Each tail panel of a small aircraft slides onto a main stub, and this second pin, 24 mm ahead of it, keeps the panel from twisting and from coming off; 400 a year, outdoors and often wet. It is glued into a 4.1 mm bore in the panel and enters a seat in the body, 16 mm or so deep, that is as wide but 4.6 mm long fore and aft, to take up any error in the distance from the stub, with about 11 N across it at full control. An M3 lock screw crosses the seat at right angles, its axis 2.75 mm aft of the pin's axis when the pin is central in its seat and 10.5 mm from the seat's floor, and must hold the panel without pushing the pin sideways.

The lock screw's shank comes within 1.25 mm of the pin's axis, so a plain 4 mm pin would foul it by 0.75 mm. I use that overlap as the lock: a groove lets the screw pass beside the pin like a cotter, and its sides then stop the pin from sliding out.

The neck is 1.8 mm across, which leaves 0.35 mm to the screw while the pin is central in its seat. The pin can sit up to 0.3 mm further aft, and there 0.05 mm is left; a 2.2 mm neck would foul the screw by 0.15 mm there, and be pushed sideways. In that place the screw also needs 2.86 mm between the groove's sides. So the groove is 3.1 mm wide, and its middle lies 9.5 mm from the inner end, which keeps that end 1 mm off the seat's floor.

With all 11 N at the tip, 11.05 mm from the groove's far edge, the neck sees 122 / 0.573 = 213 MPa. Annealed 304 stainless yields at about 200 MPa, so I use cold-drawn bar, with a proof stress of at least 350 MPa.

Cold-drawn and ground 4 mm bar already has the right diameter and does not rust, so the lathe only faces it to 40 mm, cuts the groove and chamfers both ends 0.4 mm.

CAD program (CadQuery, mm):

```python
"""Tail pin."""

import cadquery as cq

TAIL_PIN = (4, 40)  # cold-drawn 304, proof stress at least 350 MPa
TAIL_PIN_V = -6.5
LOCK_V = 3
PIN_GROOVE = (1.8, 3.1)  # neck and width: they clear the lock screw with the pin 0.3 aft in its seat
PIN_CHAMFER = 0.4


def pin(d, length, lead):
    return cq.Workplane("XY").circle(d / 2).extrude(length).edges("%CIRCLE").chamfer(lead)


groove = (
    cq.Workplane("XY", origin=(0, 0, LOCK_V - TAIL_PIN_V - PIN_GROOVE[1] / 2))
    .circle(TAIL_PIN[0])
    .circle(PIN_GROOVE[0] / 2)
    .extrude(PIN_GROOVE[1])
)

result = pin(*TAIL_PIN, PIN_CHAMFER).cut(groove)
```
